This is the body of the oil damper that brakes a prosthetic knee. Heights count from its lower pivot axis. A 24 mm piston, 9 mm long, with 8 mm rods on both sides, moves its underside between 67.5 and 35.5 mm; the tail rod passes down through the pivot axis. End caps of 23 and 25 mm close the chamber at 32 and 80 mm. A 23 mm spring stands from 90 to 138 mm, under a cap threaded M27x1. Two 6 mm rotary spools, 18 mm apart, and two 5.5 mm check valves control the oil, under motors 12 by 10 mm that stand at 94 mm. A 10 mm expansion piston needs 27 mm of travel. Two 12 mm pivot pins enter from the sides, between frame bosses 31.4 mm apart, and share 11.3 kN. Oil pressure reaches 280 bar. Yearly need: 1,500.

Bore, valves and reservoir all run parallel, so one extruded 7075 section can hold them: a round front of 15 mm radius and a block reaching 29.5 mm behind the axis, 30 mm wide to pass the bosses. Milling and boring do the rest.

The main bore's thinnest pressed wall is 2.5 mm, at the 25 mm cap seat: 28 MPa × (15² + 12.5²) / (15² - 12.5²) = 155 MPa. The bore widens upward from 23 to 24, 25 and 26 mm, so no seal is dragged over a port or thread.

Two 5 mm galleries lie 21 mm behind the axis and 9 mm to each side. The expansion piston's bore comes up between them from below, with only 1.25 to 1.5 mm of wall to each. Above 91 mm the block is cut back to a round neck, which makes room for the motors.

At the pivot the body narrows to an eye of 10.5 mm radius. Each pin has a seat 10 mm deep, which stops short of the 9 mm passage for the tail rod.

The part in build123d (millimetres):

```python
"""Cylinder."""

import math
from build123d import *

def tan(degrees):
    return math.tan(math.radians(degrees))


RING_LEAD_ANGLE = 15  # where an O-ring enters its bore, to ISO 3601-2
SMALL_SCREW_D = 2
SMALL_TAP = 4.8
SMALL_DRILL = 5.6
BODY_R, BODY_BACK, BODY_CORNER, BODY_TOP, NECK_R = 15, 29.5, 4, 128, 14.9
BLOCK_BOTTOM, BLOCK_TOP, TRUNNION_R = 14, 91, 10.5
BORE_D, CHAMBER_BOTTOM, CHAMBER_TOP, UPPER_SEAT_D, LOWER_SEAT_D = 24, 32, 80, 25, 23
UPPER_SEAT_Z, ENTRY_D, ENTRY_Z = 76, 26, 86.5  # the bore widens in steps, so that no seal touches a port, groove or thread on its way in
GLAND_FLANGE = 8
GLAND_L = 15.5
GLAND_ROOM = 14.5
TAIL_ROOM = 9
CIRCLIP_Z = CHAMBER_TOP + GLAND_FLANGE
CIRCLIP_GROOVE = 27.2
CIRCLIP_SLOT = 1.3
TOP_THREAD = 27
TOP_THREAD_L = 7
GALLERY_X, GALLERY_Y = 21, 9  # flexion valve at -y, extension valve at +y
SPOOL_D = 6
SPOOL_BORE_END = 72
SPOOL_ROOM_D = 10.2
SPOOL_ROOM_Z = 84.2
CHECK_D = 5.5
CHECK_Z = 62
GALLERY_D = 5
GALLERY_END = 32.5
SPOOL_LEAD, SPOOL_LEAD_ANGLE = 0.4, 30  # leads the spool's O-ring in; no cutter for a slimmer cone reaches down beside the neck
OIL_PORTS, OIL_D, OIL_PORT_L, PLUG_D, PLUG_L = (CHAMBER_BOTTOM + 1.8, CHAMBER_TOP - 1.8), 3.3, 24.5, 4, 4
THRUST_H = 4
COLLAR_Z = 84.5
SPOOL_TOP = BLOCK_TOP - THRUST_H
SPOOL_PIN_D = 2
SPOOL_PIN_SEAT = 1.99
SPOOL_PIN_HOLE = 10.6
SPOOL_PIN_GAP = 0.2
RESERVOIR_D, RESERVOIR_TOP, RESERVOIR_NECK, RESERVOIR_NECK_TOP, RESERVOIR_THREAD, RESERVOIR_PITCH = 10, 64, 8, 73, 12, 1
VENT_PLUG_L = 6
SPILL_D, SPILL_L, SPILL_Z = 1, 5, 35  # at 111 C the expansion piston's O-ring passes this hole, so the oil is never shut in
PROBE_D = 2
PROBE_WELL = 4
PROBE_AT = (12.5, 70)
VENT_HEAD_T = 1.5
VENT_SEAT_D = 14.5
FILL_D = 4
FILL_DRILL = 3.3
FILL_DEPTH = 12
FILL_TAP = 10.5
FILL_Y = 5.1
FILL_Z = 71.5
RING_LEADS = [(0, z, bore, 0.3) for z, bore in ((ENTRY_Z, UPPER_SEAT_D), (UPPER_SEAT_Z, BORE_D), (CHAMBER_BOTTOM, LOWER_SEAT_D))]
FLOAT_LEAD = (GALLERY_X, BLOCK_BOTTOM + VENT_PLUG_L + 4, RESERVOIR_D, 0.3)
MOTOR_PLATE_SCREWS = (18.7, 25)
MOTOR_PLATE_SCREW_D = 3
MOTOR_PLATE_TAP, MOTOR_PLATE_DRILL = 6, 7.5
HOOD_SCREW = (12.5, 85)
PIVOT_D = 12
PIN_SEAT_D = PIVOT_D - 0.06
PIN_FLOOR = 5
PIN_VENT = 8
BOND = 0.05
OVER = Rot(180, 0, 0)
SIDES = (-1, 1)
UP = (Align.CENTER, Align.CENTER, Align.MIN)
DOWN = (Align.CENTER, Align.CENTER, Align.MAX)


def outline(points, plane=Plane.XZ):
    """A closed sketch of lines and arcs."""
    with BuildSketch(plane) as sketch:
        with BuildLine():
            for a, b in zip(points, [*points[1:], points[0][:2]]):
                RadiusArc(a[:2], b[:2], b[2]) if len(b) > 2 else Line(a[:2], b)
        make_face()
    return sketch.sketch


def blind(d, depth, thread=0, thread_depth=0, at=Location()):
    """A drilled hole with its point, down from z = 0, tapped if a thread is given."""
    mouth = [(thread / 2, 0), (thread / 2, -thread_depth), (d / 2, -thread_depth)] if thread else [(d / 2, 0)]
    with BuildPart() as hole:
        revolve(outline([(0, 0), *mouth, (d / 2, -depth), (0, -depth - d / 2 / tan(59))]), Axis.Z)
    return at * hole.part


def sideways(side):
    """Turns a piece's z toward that side of the leg."""
    return Rot(-90 * side, 0, 0)


def cylinder_section():
    """The extruded section: a round front, and the valve block behind."""
    with BuildSketch() as section:
        Rectangle(BODY_BACK, 2 * BODY_R, align=(Align.MIN, Align.CENTER))
        fillet(section.vertices().group_by(Axis.X)[-1], BODY_CORNER)
        Circle(BODY_R)
    return section.sketch


TRUNNION_SIDE = [(BODY_BACK + 8, BLOCK_BOTTOM), (TRUNNION_R + 7, BLOCK_BOTTOM), (TRUNNION_R, BLOCK_BOTTOM - 7, -7), (TRUNNION_R, 0), (0, -TRUNNION_R, TRUNNION_R),
                 (-TRUNNION_R, 0, TRUNNION_R), (-TRUNNION_R, BLOCK_BOTTOM - 7), (-TRUNNION_R - 7, BLOCK_BOTTOM, -7), (-BODY_R - 8, BLOCK_BOTTOM)]
MAIN_BORES = [(GLAND_ROOM, CHAMBER_BOTTOM - GLAND_L - 0.5), (LOWER_SEAT_D, CHAMBER_BOTTOM - GLAND_FLANGE), (BORE_D, CHAMBER_BOTTOM), (UPPER_SEAT_D, UPPER_SEAT_Z), (ENTRY_D, ENTRY_Z)]
GALLERIES = [(GALLERY_X, side * GALLERY_Y) for side in SIDES]
HOOD_HOLES = [Pos(HOOD_SCREW[0], side * BODY_R, HOOD_SCREW[1]) * sideways(side) for side in SIDES]
FILL_HOLE, SPILL_HOLE = (Pos(BODY_BACK, y, z) * Rot(0, 90, 0) for y, z in ((FILL_Y, FILL_Z), (0, SPILL_Z)))
PROBE_HOLE = Pos(PROBE_AT[0], -BODY_R, PROBE_AT[1]) * sideways(-1)
OIL_HOLES = [Pos(BODY_BACK, y, z) * Rot(0, 90, 0) for _, y in GALLERIES for z in OIL_PORTS]
SPOOL_PINS = [Pos(GALLERY_X - (SPOOL_D + SPOOL_PIN_D) / 2 - SPOOL_PIN_GAP, side * BODY_R, (COLLAR_Z + SPOOL_TOP) / 2) * sideways(side) for side in SIDES]

with BuildPart() as cylinder:
    extrude(Pos(0, 0, -TRUNNION_R - 1) * cylinder_section(), BODY_TOP + TRUNNION_R + 1)
    extrude(outline([*TRUNNION_SIDE, (-BODY_R - 8, -20), (BODY_BACK + 8, -20)]), BODY_R, both=True, mode=Mode.SUBTRACT)
    with BuildSketch(Plane.XY.offset(BLOCK_TOP)):  # room for the motors
        Rectangle(3 * BODY_BACK, 4 * BODY_R)
        Circle(NECK_R, mode=Mode.SUBTRACT)
    extrude(amount=BODY_TOP - BLOCK_TOP, mode=Mode.SUBTRACT)
    for d, floor in [(TAIL_ROOM, -TRUNNION_R), *MAIN_BORES, (TOP_THREAD, BODY_TOP - TOP_THREAD_L - 2)]:
        with Locations((0, 0, floor)):
            Cylinder(d / 2, BODY_TOP - floor, align=UP, mode=Mode.SUBTRACT)
    with Locations((0, 0, CIRCLIP_Z)):
        Cylinder(CIRCLIP_GROOVE / 2, CIRCLIP_SLOT, align=UP, mode=Mode.SUBTRACT)
    with Locations(*[Pos(0, side * BODY_R, 0) * sideways(side) for side in SIDES]):
        CounterBoreHole(PIN_VENT / 2, PIN_SEAT_D / 2, BODY_R - PIN_FLOOR, BODY_R)
    # Two galleries, each with a throttle above and a check valve below, join the ends of the bore
    for d, floor in ((GALLERY_D, GALLERY_END), (CHECK_D, CHECK_Z), (SPOOL_D, SPOOL_BORE_END)):
        add([blind(d, BLOCK_TOP - floor, at=Pos(x, y, BLOCK_TOP)) for x, y in GALLERIES], mode=Mode.SUBTRACT)
    with Locations(*[(x, y, SPOOL_ROOM_Z) for x, y in GALLERIES]):
        Cylinder(SPOOL_ROOM_D / 2, BLOCK_TOP - SPOOL_ROOM_Z, align=UP, mode=Mode.SUBTRACT)
        Cone(SPOOL_D / 2 - SPOOL_LEAD, SPOOL_D / 2 + SPOOL_LEAD, 2 * SPOOL_LEAD / tan(SPOOL_LEAD_ANGLE), align=DOWN, mode=Mode.SUBTRACT)
    for d, depth in ((OIL_D, OIL_PORT_L), (PLUG_D, PLUG_L)):
        add([blind(d, depth, at=at) for at in OIL_HOLES], mode=Mode.SUBTRACT)
    add([blind(SPOOL_PIN_SEAT, SPOOL_PIN_HOLE, at=at) for at in SPOOL_PINS], mode=Mode.SUBTRACT)
    # The fill hole joins the reservoir's neck to the extension gallery between throttle and check valve, where the pressure is always low
    add(blind(RESERVOIR_NECK, RESERVOIR_NECK_TOP - BLOCK_BOTTOM, at=Pos(GALLERY_X, 0, BLOCK_BOTTOM) * OVER), mode=Mode.SUBTRACT)
    with Locations((GALLERY_X, 0, BLOCK_BOTTOM)):
        Cylinder(RESERVOIR_D / 2, RESERVOIR_TOP - BLOCK_BOTTOM, align=UP, mode=Mode.SUBTRACT)
        Cylinder((RESERVOIR_THREAD - RESERVOIR_PITCH) / 2, VENT_PLUG_L + 4, align=UP, mode=Mode.SUBTRACT)
        Cylinder(RESERVOIR_THREAD / 2, VENT_PLUG_L + 2, align=UP, mode=Mode.SUBTRACT)
        Cylinder(VENT_SEAT_D / 2, VENT_HEAD_T, align=DOWN, mode=Mode.SUBTRACT)
    add(blind(FILL_DRILL, FILL_DEPTH, FILL_D, FILL_TAP, FILL_HOLE), mode=Mode.SUBTRACT)
    add([blind(SPILL_D, SPILL_L, at=SPILL_HOLE), blind(PROBE_D + 2 * BOND, PROBE_WELL, at=PROBE_HOLE)], mode=Mode.SUBTRACT)
    for (x, z, bore, wide), inward in zip((*RING_LEADS, FLOAT_LEAD), (OVER, OVER, OVER, Location())):
        with Locations(Pos(x, 0, z) * inward):
            Cone(bore / 2 + wide, bore / 2 - wide, 2 * wide / tan(RING_LEAD_ANGLE), align=UP, mode=Mode.SUBTRACT)
    add([blind(2.5, MOTOR_PLATE_DRILL, MOTOR_PLATE_SCREW_D, MOTOR_PLATE_TAP, Pos(x, 0, BLOCK_TOP)) for x in MOTOR_PLATE_SCREWS], mode=Mode.SUBTRACT)
    add([blind(1.6, SMALL_DRILL, SMALL_SCREW_D, SMALL_TAP, at) for at in HOOD_HOLES], mode=Mode.SUBTRACT)

result = cylinder.part
```
